The driven gear of a toy quadcopter's rotor sits at the lower end of the rotor shaft. Heights are from its hub's underside, in mm.

- Mating pinion: nylon, 10 teeth, module 0.3, 20°, profile shift +0.4, on a parallel axis 10.5 away, from -0.1 to 3.1.
- Ratio: 6 to 1.
- Shaft: steel, knurled seat 2.0 across, entering from below, with a 3 mm head under the hub.
- Above it, at 3.2, is the 5 mm flange of a bronze bush. The gear runs against it and passes on the rotor's lift, 0.55 N.
- Torque: 7.7 mN m at most in flight, at 5,700 rpm, without added grease.
- The body's floor begins at 2.9; only the hub may reach higher.
- Every gram flies, so keep it light.
- Yearly need: 400,000.

Six to one on a 10-tooth pinion means 60 teeth, 18 mm on the pitch circle. The pinion's shift of +0.4 must be given back here as -0.4 to keep the 10.5 mm centres. The teeth are 0.09 mm thinner than nominal, for backlash.

Acetal runs quietly against nylon and on bronze without grease, and moulding gives the teeth at no extra step. The tooth force is 7.7 / 9 = 0.86 N. The shift and the backlash leave the teeth 0.53 mm thick at the root and 0.72 mm high, so their form factor is about 0.22, where standard teeth have 0.42. On a 2 mm face that is about 0.86 / (2 x 0.3 x 0.22) = 6.5 MPa, well within acetal's strength.

To save mass, the toothed rim is joined to the hub by a 0.9 mm web with four 2.8 mm holes. The hub is 4.2 mm across and 3.1 mm long. It stands above the teeth, so only its small end face rubs on the bush. The 1.92 mm bore presses on the knurl, with a 0.2 mm chamfer below to start the shaft.

CAD program (build123d, mm):

```python
"""Gear wheel, about its axis z. The hub's underside is at z = 59.1, and its end toward the bush at 62.2."""

import math
from build123d import *

DRAFT = 0.7
MODULE = 0.3
WHEEL_TEETH = 60
SHIFT = 0.4
BACKLASH = 0.09
WHEEL_HUB, WHEEL_FACE, WHEEL_WEB = (59.1, 62.2), (59.6, 61.6), (60.2, 61.1)
SHAFT_D = 2


def polar(r, angle):
    return r * math.cos(math.radians(angle)), r * math.sin(math.radians(angle))


def pin(d, root, tip, draft=DRAFT):
    """An upright boss or core pin, d across at its tip and wider toward its root."""
    plane, long = Plane((0, 0, root), z_dir=(0, 0, tip - root)), abs(tip - root)
    return Solid.make_cone(d / 2 + long * math.tan(math.radians(draft)), d / 2, long, plane) if draft else Solid.make_cylinder(d / 2, long, plane)


def gear_outline(teeth, shift, turn, thinner=0.0):
    """Involute teeth, 20 degrees, with a tooth centred at the angle turn."""
    pitch, alpha = MODULE * teeth / 2, math.radians(20)
    base, tip, root = pitch * math.cos(alpha), pitch + MODULE * (1 + shift), pitch - MODULE * (1.4 - shift)
    involute = lambda a: math.tan(a) - a
    half = (MODULE * (math.pi / 2 + 2 * shift * math.tan(alpha)) - thinner) / (2 * pitch) + involute(alpha)
    flank = [(r, math.degrees(half - involute(math.acos(min(base / r, 1))))) for r in (max(base, root), (max(base, root) + tip) / 2, tip)]
    edges = []
    for k in range(teeth):
        a, step = turn + 360 * k / teeth, 360 / teeth
        up, down = [polar(r, a - w) for r, w in flank], [polar(r, a + w) for r, w in flank[::-1]]
        gap = [polar(root, a + flank[0][1]), polar(root, a + step - flank[0][1])]
        edges += [Edge.make_three_point_arc(*up), Edge.make_line(up[2], down[0]), Edge.make_three_point_arc(*down), Edge.make_line(*gap)]
        if root < base:
            edges += [Edge.make_line(down[2], gap[0]), Edge.make_line(gap[1], polar(base, a + step - flank[0][1]))]
    return Face(Wire(edges))


with BuildPart() as wheel:
    with BuildSketch(Plane.XY.offset(WHEEL_FACE[0])):
        add(gear_outline(WHEEL_TEETH, -SHIFT, 180 / WHEEL_TEETH, BACKLASH))
        Circle(7.6, mode=Mode.SUBTRACT)
    extrude(amount=WHEEL_FACE[1] - WHEEL_FACE[0])
    with BuildSketch(Plane.XY.offset(WHEEL_WEB[0])):
        Circle(7.8)
        with PolarLocations(5.2, 4, -12):
            Circle(1.4, mode=Mode.SUBTRACT)
    extrude(amount=WHEEL_WEB[1] - WHEEL_WEB[0])
    add(pin(4.2, *WHEEL_HUB, 0))
    add(pin(SHAFT_D - 0.08, *WHEEL_HUB, 0), mode=Mode.SUBTRACT)
    chamfer(wheel.faces().sort_by(Axis.Z)[0].inner_wires()[0].edges(), 0.2)

result = wheel.part
```
